One plate in each robot joint holds two encoder readers, a bearing and the brake's solenoid. 3,600 a year.

Radii are from the joint's axis; the housing's wall is at 41 mm. The plate rests on M3 pillars at 35.5 mm, at 60°, 180° and 300°. In its centre sits a 23 mm ball bearing, flanged underneath, which centres the output's encoder ring.

Readers, 2.5 mm thick, lie one above and one below at 240°, sharing two M2 screws at 24 mm out, 5 mm to each side. The upper encoder ring's face is 6 mm above the plate's underside, and the reading gap is 0.5 mm. The readers' leads leave at 28 mm radius, and the lower one must get up past the plate.

The solenoid has an M12 x 0.75 nose, at 28.5 mm and 120°. A brake pivot hangs below on two M2 screws, at 30 mm and 300°, 3.5 mm to each side. Cables with plugs pass at 0°, in a way 22 mm wide that begins 28.5 mm out.

The gap fixes the thickness: 6 mm less the 2.5 mm reader and 0.5 mm of air leaves 3 mm. That also gives the solenoid's fine thread four turns.

What counts is that bearing and readers agree, since an encoder ring that runs off centre reads wrong. So the outline is laser cut from 6061, and the bearing seat, reader holes, pivot holes and solenoid thread are then cut in one set-up on the mill. The seat is 22.99 mm, a light press for the 23 mm bearing, with a 0.3 mm chamfer below to lead it in.

The disc's radius is 39.5 mm, which leaves 1.5 mm to the wall. Two openings, each 26 mm wide, are cut in from the rim. The one at 0° starts 27 mm out and passes the cables with their plugs on. The one at 240° starts at 29 mm, just past the readers, and lets the lower lead up.

CAD program (build123d, mm):

```python
"""Encoder plate. It carries both readers and the cable tube's rear bearing, so the output ring runs true to its reader."""

import math
from dataclasses import dataclass
from build123d import *

PITCH = {2: 0.4, 2.5: 0.45, 3: 0.5, 4: 0.7, 5: 0.8, 6: 1, 8: 1.25, 10: 1.5, 16: 2}
CLEARANCE = {2: 2.4, 3: 3.4, 4: 4.5, 5: 5.5, 6: 6.6, 8: 9, 10: 11, 16: 18}
SLIP = 0.02
SNUG = 0.005
BORED_R, MILLED_PLAY = 50, 0.05  # past the boring head, seats are turned; seam sockets are milled, and their spigots have more play
BAND_WALL = 1.5
SEAM_GAP = 0.5
SINK_ROOM = 0.9
UP = (0, 0, 1)


@dataclass(frozen=True)
class Seam:
    """A collar that takes a flange or a tube's spigot, with radial screws under a rubber band."""

    r: float  # outside of the link
    ring: float  # width of the bright ring; fixed seams have none
    band: float
    seat: float  # height of the shoulder inside
    screw: int  # thread, and the collar's wall
    screw_length: int
    screws: int
    turn: float = 0  # of its dowel, from that at the tube's other end

    height = property(lambda s: s.ring + s.band)
    collar = property(lambda s: s.r - BAND_WALL)
    bore = property(lambda s: s.collar - s.screw)
    spigot = property(lambda s: s.bore - (SLIP if s.bore <= BORED_R else MILLED_PLAY))
    throat = property(lambda s: s.bore - 3)
    screw_z = property(lambda s: max(s.ring, SINK_ROOM) + 1.1 * s.screw)
    angles = property(lambda s: spaced(s.screws, 180 / s.screws))


@dataclass(frozen=True)
class Circlip:
    """A flat wire retaining ring in a groove to DIN 471 or 472"""

    groove: float  # radius
    wall: float  # from the groove's floor; negative in a bore
    t: float

    slot = property(lambda c: c.t + 0.1)


@dataclass(frozen=True)
class Bearing:
    """A thin deep groove bearing of the motor shaft, with C3 clearance"""

    r: float
    width: float
    land: float  # outside of the inner ring
    shoulder: float  # bore of what the outer ring bears on
    circlip: Circlip


BEARING_6805, BEARING_6705 = Bearing(18.5, 7, 14.4, 16.5, Circlip(19.5, -3.2, 1.5)), Bearing(16, 4, 13.7, 15.1, Circlip(16.85, -2.2, 1.2))


@dataclass(frozen=True)
class Drive:
    """One size of joint. Z is its axis, toward the cap; X is the axis of its neck."""

    name: str
    seam: Seam
    out: float  # from the neck's axis to the output seam
    crown: float  # from the neck's axis to the top of the cap
    belly: float  # radii of the barrel: widest, and at the cap's edge
    top: float
    bevel: tuple  # width and drop of the cap's edge
    rim: tuple  # height of the slanted rim, far from the neck and at it
    crescent: tuple  # the same for the cap's lower edge
    cap_circle: float
    cap_angles: tuple
    cap_screw: int
    gear: int  # catalogue size of the strain wave gear; this and all below
    ratio: int
    gear_r: float
    gear_length: float
    pitch_r: float
    spline_r: float
    spline_length: float
    gear_screw: int
    gear_circle: float
    gear_screw_length: int
    output_circle: float
    output_screw_length: int
    stator_r: float
    shrink: float  # of the stator's seat, on the radius; 0.015 to 0.02 of it is left at 70 deg C
    air_gap_r: float
    stack: float
    end_turns: float
    deck: float  # the face under the bearing plate
    room: float  # radius of the room for brake and boards
    duct: float  # half the width of the cable way into the neck
    board_r: float
    rear: Bearing = BEARING_6805
    recess: float = 0  # in the web, round the front bearing's boss, for the winding's front end

    nose = property(lambda d: d.seam.height + SEAM_GAP - d.out)
    gear_face = property(lambda d: d.seam.height - PILOT - d.out)
    web_front = property(lambda d: d.gear_face + d.gear_length)
    web_back = property(lambda d: d.web_front + WEB)
    front_bearing = property(lambda d: d.web_back - BEARING_WIDTH + WAVE_WASHER)
    rear_shoulder = property(lambda d: d.deck + BEARING_SHOULDER)
    rear_bearing = property(lambda d: d.rear_shoulder - d.rear.width)
    race_front = property(lambda d: d.gear_face + d.spline_length + 2)
    race_r = property(lambda d: d.spline_r + 1.5)
    gear_seat = property(lambda d: d.gear_r + 2 * SNUG)
    stator_seat = property(lambda d: d.stator_r - d.shrink)
    winding_floor = property(lambda d: d.web_back - d.recess)
    stack_front = property(lambda d: d.winding_floor + 0.5 + d.end_turns)
    stack_back = property(lambda d: d.stack_front + d.stack)
    floor = property(lambda d: d.deck + 6.5)  # the underside of the brake disc
    plate_r = property(lambda d: d.room - 1.5)
    slot_x = property(lambda d: d.plate_r - CABLE_SLOT[1] + CABLE_SLOT[2])
    notch_x = property(lambda d: d.board_r - 10)
    cap_seat = property(lambda d: d.floor + BOARD_Z + BOARD_T + CAP_PILLAR if d.cap_screw == 3 else d.crown - 10)


PILOT, WEB = 1.5, 12  # depth of the gear's pilot in the output flange, and the wall between gear and motor
SMALL = Drive("small", Seam(42.5, 3, 8, 2, 3, 8, 8), out=59, crown=65, belly=45.3, top=43.2, bevel=(8, 3), rim=(15, 51), crescent=(27, 53),
              cap_circle=35.5, cap_angles=(60, 180, 300), cap_screw=3,
              gear=17, ratio=100, gear_r=40, gear_length=26.5, pitch_r=21.5, spline_r=30, spline_length=6.5,
              gear_screw=3, gear_circle=37, gear_screw_length=25, output_circle=27, output_screw_length=20,
              stator_r=30, shrink=0.03, air_gap_r=18.5, stack=11, end_turns=3.5, deck=10, room=41, duct=13, board_r=39.5, rear=BEARING_6705)
BEARING_WIDTH = BEARING_6805.width
WAVE_WASHER = 0.8
BEARING_SHOULDER = 5
TUBE_BEARING_R = 11.5
PLATE_TOP = 1.7
CABLE_SLOT = (22, 11, 4)
BRAKE_ANGLE, READER_ANGLE = 120, 240
PIVOT_X = -30
POST_SCREWS = (-3.5, 3.5)
SOLENOID_X = 28.5
SOLENOID_THREAD = (12, 0.75)
PILLAR_CIRCLE, PILLAR_ANGLES = SMALL.cap_circle, SMALL.cap_angles
LOWER_PILLAR, UPPER_PILLAR, CAP_PILLAR = 18, 8, 8
SHELF_Z, SHELF_T, SHELF_R = PLATE_TOP + LOWER_PILLAR, 3, 39.5  # the encoder plate
READER_SCREWS = ((24, -5), (24, 5))
BOARD_Z = SHELF_Z + SHELF_T + UPPER_PILLAR
BOARD_T = 1.6


def spaced(count, first=0.0):
    return tuple(first + k * 360 / count for k in range(count))


def polar(r, angle, z=0.0):
    return (r * math.cos(math.radians(angle)), r * math.sin(math.radians(angle)), z)


@dataclass(frozen=True)
class Bore:
    """A drilled hole, which may be tapped, countersunk or reamed."""

    at: tuple
    along: tuple
    d: float
    depth: float
    thread: float = 0
    pitch: float = 0
    thread_depth: float = 0
    sink: float = 0
    reamed: bool = False

    def placed(self, place):
        at = (place * Pos(self.at)).position
        return Bore(**{**vars(self), "at": tuple(at), "along": tuple((place * Pos(self.at) * Pos(self.along)).position - at)})


def tapped(at, along, size, depth, pitch=None):
    pitch = pitch or PITCH[size]
    return Bore(at, along, round(size - pitch, 2), depth + 3 * pitch, size, pitch, depth)


def drilled(bores):
    """What the holes take away."""
    out = []
    for b in bores:
        plane = Plane(b.at, z_dir=b.along)
        mouth = [(b.sink / 2, 0), (b.d / 2, (b.sink - b.d) / 2)] if b.sink else [(b.d / 2, 0)]
        if b.thread:
            mouth = [(b.thread / 2, 0), (b.thread / 2, b.thread_depth), (b.d / 2, b.thread_depth)]
        out.append(plane * turned([(0, 0), *mouth, (b.d / 2, b.depth), (0, b.depth + 0.18 * b.d)]))
    return out


def half_section(points):
    """A face in the XZ plane from (radius, z) corners."""
    return Face(Wire.make_polygon([(r, 0, z) for r, z in points]))


def turned(points):
    return Solid.revolve(half_section(points), 360, Axis.Z)


def encoder_plate_outline():
    with BuildSketch() as outline:
        Circle(SHELF_R)
        with Locations(Pos(SHELF_R, 0), Rot(0, 0, READER_ANGLE) * Pos(SHELF_R + 2, 0)):  # ways for the cables
            RectangleRounded(25, 26, 3, mode=Mode.SUBTRACT)
        with Locations([polar(PILLAR_CIRCLE, a) for a in PILLAR_ANGLES]):
            Circle(CLEARANCE[3] / 2, mode=Mode.SUBTRACT)
    return outline.sketch


ENCODER_PLATE_HOLES = [Bore((0, 0, 0), UP, 2 * (TUBE_BEARING_R - SNUG), SHELF_T + 1, reamed=True), tapped(polar(SOLENOID_X, BRAKE_ANGLE), UP, SOLENOID_THREAD[0], SHELF_T + 1.5, SOLENOID_THREAD[1]),
                       *(Bore((PIVOT_X, y, 0), UP, 2.2, SHELF_T + 0.5).placed(Rot(0, 0, BRAKE_ANGLE)) for y in POST_SCREWS),
                       *(Bore((x, y, 0), UP, 2.2, SHELF_T + 0.5).placed(Rot(0, 0, READER_ANGLE)) for x, y in READER_SCREWS)]

with BuildPart() as plate:
    extrude(encoder_plate_outline(), SHELF_T, dir=UP)
    add(drilled(ENCODER_PLATE_HOLES), mode=Mode.SUBTRACT)
    chamfer(plate.edges().group_by(Axis.Z)[0].sort_by_distance((0, 0, 0))[0], 0.3)

result = plate.part
```
